This removable skin closes the left flank of a driverless truck's battery and drive bay, 373 long, from 315 above the floor to a lid resting on it at 1288; like the cover beside it, it leans inward by 42° above 1205. With lengths from the bay's front edge and heights from the floor, the wall behind has M6 threads at 15 and 352, each at 410, 780 and 1150, and openings from 30 to 158 and from 220 to 336, each from 440 to 705 and from 795 to 1120 high; the lid's M5 screws come at 33, 138 and 328, 106 inside the skin. It carries a handle on M4 at 94, 1002 and 1058, controls for 22.3 holes at 94, 824, 858 and 905, a 120 fan flat against the inside (M4 screws 105 apart, blades flush with its frame) at 94, 620, and a charging block on M6 at 278, 502 and 558, whose live posts and nuts, up to 20 across, stand at 240 and 316 between 516 and 544; the battery needs air too. Make 200 a year.

Flank, shoulder and lid rest can be one sheet: DC01 steel, 2 thick, laser-cut and bent twice at an inside radius of 3, then painted. Every opening is cut flat first, so the number of holes costs little.

The first bend, at 1205, leans the shoulder in by 42°. The second turns it level as a 55 wide flange under the lid. Both also stiffen the top edge. The lid's screws need threads that 2 mm can't give, so the flange has 6.4 holes for clinch nuts.

The live posts pass through slots 30 wide and 58 high, which leave 5 all round a 20 mm post.

Air passes through slots 84 long. Thirteen of them, 4 wide at a pitch of 7, lie in front of the fan, 43 cm² open, and fourteen higher up, 7 wide, serve the battery. The fan's slots are narrower because its blades turn only 2 behind the outer face: a fingertip enters a slot 7 wide, for which ISO 13857 asks for 20, while for 4 wide 2 is enough. Six 6.6 holes take the M6 screws from outside.

The part in build123d (millimetres):

```python
"""Left panel. x = 0 lies 8 behind the bay's front edge, and the finished panel's x runs forward; y is the height above the floor."""

import math
from functools import cache
from build123d import *

MAST_REAR = 370
MAST_SHIM_T = 5
BULKHEAD_Y = MAST_REAR - MAST_SHIM_T
WALL_FRONT = -8
COVER_HALF = 440
HEM = 315
BODY_TOP = 1290
SHOULDER_Z = 1205
SHOULDER_ANGLE = 42
BUTTON_HOLE = 22.3
PANEL_T, PANEL_R, PANEL_FLANGE_IN, PANEL_SCREWS_AT = 2, 3, 310, [(y, z) for y in (7, 344) for z in (410, 780, 1150)]
LID_SCREWS_AT = [(x, y) for x in (-334, 334) for y in (25, 130, 320)]
FLANK_Y = 86
HANDLE_Z = 1030
HANDLE_SPAN = 56
FLANK_STOP_Z = 905
FLANK_SELECTOR_Z = 858
FLANK_BUTTON_Z = 824
CHARGE_Y = 270
CHARGE_Z = 530
CONTACT_PITCH = 76
CHARGE_COLLAR_D = 20
FAN_Z = 620
FAN_HOLES = 105
UP = (0, 0, 1)
RIGHT = (1, 0, 0)
FORE = (0, 1, 0)
SIDES = (-1, 1)
CUT = Mode.SUBTRACT


def tan(angle):
    return math.tan(math.radians(angle))


def at(x=0, y=0, z=0, way=UP):
    """A place whose own z points that way; where it lies level, its own y points up."""
    return Plane((x, y, z), x_dir=Vector(UP).cross(Vector(way)) if abs(way[2]) < 1 else RIGHT, z_dir=way).location


def outline(*corners):
    """A polygon; a third number rounds that corner, or chamfers it if negative."""
    with BuildSketch() as shape:
        Polygon(*[c[:2] for c in corners], align=None)
        for x, y, size in (c for c in corners if len(c) > 2 and c[2]):
            corner = shape.vertices().sort_by_distance((x, y, 0))[0]
            fillet(corner, size) if size > 0 else chamfer(corner, -size)
    return shape.sketch


def folded(t, *path):
    """The section of bent sheet: path is its outside, turning left, with the inner radius at each corner."""
    points = [Vector(*p[:2]) for p in path]
    lefts = [Vector(UP).cross((b - a).normalized()) for a, b in zip(points, points[1:])]
    mitres = [lefts[0], *[(a + b) / (1 + a.dot(b)) for a, b in zip(lefts, lefts[1:])], lefts[-1]]
    inside = [((p + m * t).X, (p + m * t).Y, *c[2:]) for p, m, c in zip(points, mitres, path)]
    return outline(*[(x, y, *[r + t for r in rest]) for x, y, *rest in path], *reversed(inside))


def boss(d, z0, z1, *places, mode=Mode.ADD):
    with Locations(*(places or [at()])), Locations((0, 0, (z0 + z1) / 2)):
        Cylinder(d / 2, abs(z1 - z0), mode=mode)


def shifted(middle, spots):
    return [(middle[0] + x, middle[1] + y) for x, y in spots]


CONTACTS_Y, CHARGE_SCREWS_Z, CONTACT_SCREWS_Z = [CHARGE_Y + s * CONTACT_PITCH / 2 for s in SIDES], (-28, 28), (-14, 14)
FAN_SCREWS_AT = [(x, y) for x in (-FAN_HOLES / 2, FAN_HOLES / 2) for y in (-FAN_HOLES / 2, FAN_HOLES / 2)]


def side_panel(fan):
    """Flank, shoulder and top flange, drawn along the truck and up, its skin on z = 0."""
    top, front = BODY_TOP - PANEL_T, WALL_FRONT
    with BuildPart() as panel:
        extrude(Plane.YZ.offset(front) * folded(PANEL_T, (top, PANEL_FLANGE_IN - COVER_HALF), (top, -(top - SHOULDER_Z) * tan(SHOULDER_ANGLE), PANEL_R), (SHOULDER_Z, 0, PANEL_R), (HEM, 0)), BULKHEAD_Y - front)
        with BuildSketch():
            for d, spots in ((6.6, PANEL_SCREWS_AT + [(CHARGE_Y, CHARGE_Z + z) for z in CHARGE_SCREWS_Z]),
                             (BUTTON_HOLE, [(FLANK_Y, z) for z in (FLANK_STOP_Z, FLANK_SELECTOR_Z, FLANK_BUTTON_Z)]),
                             (4.5, [(FLANK_Y, HANDLE_Z + s * HANDLE_SPAN / 2) for s in SIDES] + shifted((FLANK_Y, FAN_Z), FAN_SCREWS_AT if fan else []))):
                with Locations(*spots):
                    Circle(d / 2)
            with Locations(*[(y, CHARGE_Z) for y in CONTACTS_Y]):  # clear of the live posts and nuts
                SlotCenterToCenter(2 * CONTACT_SCREWS_Z[1], CHARGE_COLLAR_D + 10, rotation=90)
            for middle, count, pitch, width in (((FLANK_Y, FAN_Z), 13, 7, 4), ((CHARGE_Y, 950), 14, 14, 7)):  # vents; the fan's keep fingertips off its blades
                with Locations(middle), GridLocations(0, pitch, 1, count):
                    SlotOverall(84, width)
        extrude(amount=-PANEL_T, mode=CUT)
        boss(6.4, -PANEL_T, 0, *[at(y, top, x - COVER_HALF, FORE) for x, y in LID_SCREWS_AT if x > 0], mode=CUT)  # for clinch nuts
    return panel.part


@cache
def make_left_panel():
    with BuildPart() as panel:
        add(side_panel(fan=True))
        mirror(about=Plane.YZ, mode=Mode.REPLACE)
    return panel.part


result = make_left_panel()
```
